The upper nut of a robot's ball screw spline needs a support that can be lined up with the lower nut at assembly. Datum: quill axis x=y=0, post tops z=0, in mm.
- Nut housing: body 48 across, rising from z=0 to 15; flange 64 below z=0, 6 thick, with M4 × 12 screws pointing up, six on a 56 circle.
- Two posts, 11 wide and 41 long, at y=±39.5, each with M4 threads at x=−33 and −3. They may stand half a millimetre off the nut's true place.
- The hood's inside passes through (−39, ±48), (2, ±45) and (34, ±23).

The lift drive pushes or pulls with up to 380 N along the axis. Belt dust and a little grease are about. Quantity: 300 a year.

The part is flat, so I cut it from 6061 plate and finish the seat, holes and threads in one milling set-up. The bore is 48 H7 through the full thickness and centres the nut; the flange, drawn up against the plate's underside, keeps it square.

Lining up is left to the quill. The four post holes are 5.5 mm for M4 screws with 9 mm washers, so the plate can shift 0.75 mm any way. The quill is run through its stroke with the screws loose and the lift belt slack, as its pull would drag the plate aside, and then they are tightened; dowels would fix the posts' error instead.

The axis lies 3 mm in front of the front screws, so at 380 N these carry 380 × 33 / 30 = 418 N, and the rear pair pulls the other way. Each side sees about 209 × 15.5 = 3,200 N mm at the bore's edge, some 5 MPa in 8 mm of plate. The thickness comes from the six M4 threads, which are two diameters long; the screws reach 12 − 6 = 6 mm into them, one and a half diameters, which is ample for 380 / 6 = 63 N each. Behind, the plate is 89 mm wide to cover the posts; in front it tapers to a rounded nose that stays inside the hood. Where the taper begins, at (3, ±44.5), a radius of 4 like that of the rear corners would clear the hood by only 0.4 mm, and the hood's 0.3 mm of play and its moulding error can use that up. These two corners therefore have a radius of 20, which leaves 1.5 mm; with the plate shifted its full 0.75 mm and the play taken up, over 0.4 mm of that remains for the moulding error.

CAD program (build123d, mm):

```python
"""Nut plate. Carries the ball screw nut. It floats on its posts until the quill has lined that up with the spline nut, and is then screwed down"""

import math
from build123d import *

OUTER_L = 175
LEAD_IN = 0.5
POST_Y = 39.5
NUT_POSTS, NUT_PLATE_HOLE = (142, 172), 5.5  # wide round their M4 screws, so that the plate finds its place on the quill
NUT_PLATE_T = 8
NUT_RING = 48
NUT_CIRCLE = 56
UP = (0, 0, 1)
CUT = Mode.SUBTRACT


def polar(r, angle):
    return r * math.cos(math.radians(angle)), r * math.sin(math.radians(angle))


def ring(circle, count, start=0):
    return [polar(circle / 2, start + k * 360 / count) for k in range(count)]


def at_z(points, z):
    return [(x, y, z) for x, y in points]


def facing(points, way):
    """A place at each point, with its z along way."""
    way = Vector(way)
    across = (0, 1, 0) if abs(way.X) > 0.99 else (1, 0, 0) if abs(way.Y) > 0.99 else Vector(0, 1, 0).cross(way)
    return [Plane(p, x_dir=across, z_dir=way).location for p in points]


def both(size, middle=0):
    return middle - size / 2, middle + size / 2


def rod(d, length, points, way, mode=Mode.ADD):
    with Locations(*facing(points, way)):
        Cylinder(d / 2, length, align=(Align.CENTER, Align.CENTER, Align.MIN), mode=mode)


def hole(d, depth, points, way):
    rod(d, depth, points, way, CUT)


def countersink(d, mouth, points, way):
    with Locations(*facing(points, way)):
        Cone(mouth / 2, d / 2, (mouth - d) / 2, align=(Align.CENTER, Align.CENTER, Align.MIN), mode=CUT)


def seat(d, depth, points, way):
    """An H7 bore with its lead-in."""
    hole(d, depth, points, way)
    countersink(d, d + 2 * LEAD_IN, points, way)


def outline(points, r=0):
    """A polygon with rounded corners; a third number in a point is that corner's own radius."""
    if sum(a[0] * b[1] - b[0] * a[1] for a, b in zip(points, [*points[1:], points[0]])) < 0:
        points = points[::-1]
    with BuildSketch() as shape:
        Polygon(*[p[:2] for p in points], align=None)
        for p in points:
            if radius := p[2] if len(p) > 2 else r:
                fillet(shape.vertices().sort_by_distance((p[0], p[1], 0))[0], radius)
    return shape.sketch


def along_z(sketch, z, mode=Mode.ADD):
    extrude(Plane.XY.offset(z[0]) * sketch, z[1] - z[0], dir=UP, mode=mode)


NUT_PLATE_SCREWS = [(x - OUTER_L, y) for x in NUT_POSTS for y in both(2 * POST_Y)]

back, y = NUT_POSTS[0] - OUTER_L - 6, POST_Y + 5
with BuildPart() as plate:
    along_z(outline([(back, -y, 4), (3, -y, 20), (34, -17, 20), (34, 17, 20), (3, y, 20), (back, y, 4)]), (0, NUT_PLATE_T))  # well rounded in front, to clear the hood
    seat(NUT_RING, NUT_PLATE_T, [(0, 0, 0)], UP)
    hole(4, NUT_PLATE_T, at_z(ring(NUT_CIRCLE, 6), 0), UP)
    hole(NUT_PLATE_HOLE, NUT_PLATE_T, at_z(NUT_PLATE_SCREWS, 0), UP)

result = plate.part
```
